A mobile robot base has an upper frame of four 30 mm square steel posts on a 290 mm square, which holds an 80 kg arm. We need the horizontal member that ties two neighbouring posts. One design serves six places.

- Bridges the 260 mm between post faces, as a permanent part of the frame.
- Braking puts up to 10 N m of bending on each end, in the vertical plane.
- From its middle: two M4 screws from above at ±60 mm hold a cover bracket, and two M4 screws in one side at ±60 mm hold cable clips.
- Screws below it, at ±113 mm, must be fitted and tightened from straight above once the frame is complete. The largest is an M8 cap screw with a 13 mm head.
- Dry indoor use.
- 360 a year.

The member has to join two posts and still let a screw and its driver pass through it. Square tube, 30 × 30 × 2 in S235, matches the posts' width and welds to them directly. It is sawn to 260 mm and drilled in a jig.

At ±113 mm a 15 mm hole goes through both walls, so the 13 mm screw head passes with 1 mm all round. This is the weakest section. About 1080 mm³ of section modulus remains, and 10 N m gives roughly 9 MPa.

A 2 mm wall holds fewer than three turns of an M4 thread. So the four M4 positions are 6 mm holes for blind rivet nuts, two on top and two in one side. Every piece gets the full pattern, so there is one jig and no sorting, at the price of a few unused holes.

CAD program (OpenSCAD, mm):

```openscad
// Brace.

$fn = 96;

RIVET_NUT_HOLE = 6;  // in the tubes
TUBE = 30;
TUBE_WALL = 2;
TUBE_R = 3;
POST = 145;  // middle of each post from the frame's centre
CROSS_L = 2 * POST - TUBE;
CROSS_NUT = 60;
ACCESS_D = 15;  // holes over the screws below
FOOT_BOLT = 32;
ACCESS_X = POST - FOOT_BOLT;
BOTH = [-1, 1];
eps = 0.01;

// A hole downward from the origin.
module bore(d, deep) {
    translate([0, 0, -deep - eps])
        cylinder(d = d, h = deep + 2 * eps);
}

module rounded_square(size, r) {
    offset(r = r)
        offset(delta = -r)
            square(size, center = true);
}

module tube_section() {
    difference() {
        rounded_square(TUBE, TUBE_R);
        rounded_square(TUBE - 2 * TUBE_WALL, TUBE_R - TUBE_WALL);
    }
}

module tube() {
    difference() {
        rotate([90, 0, 90])
            linear_extrude(height = CROSS_L, center = true)
                tube_section();

        for (side = BOTH) {
            translate([side * ACCESS_X, 0, TUBE / 2])
                bore(ACCESS_D, TUBE);  // a straight driver passes here
            translate([side * CROSS_NUT, 0, TUBE / 2])
                bore(RIVET_NUT_HOLE, TUBE_WALL);  // for the cover bracket
            translate([side * CROSS_NUT, -TUBE / 2, 0])
                rotate([90, 0, 0])
                    bore(RIVET_NUT_HOLE, TUBE_WALL);  // for harness clips
        }
    }
}

tube();
```
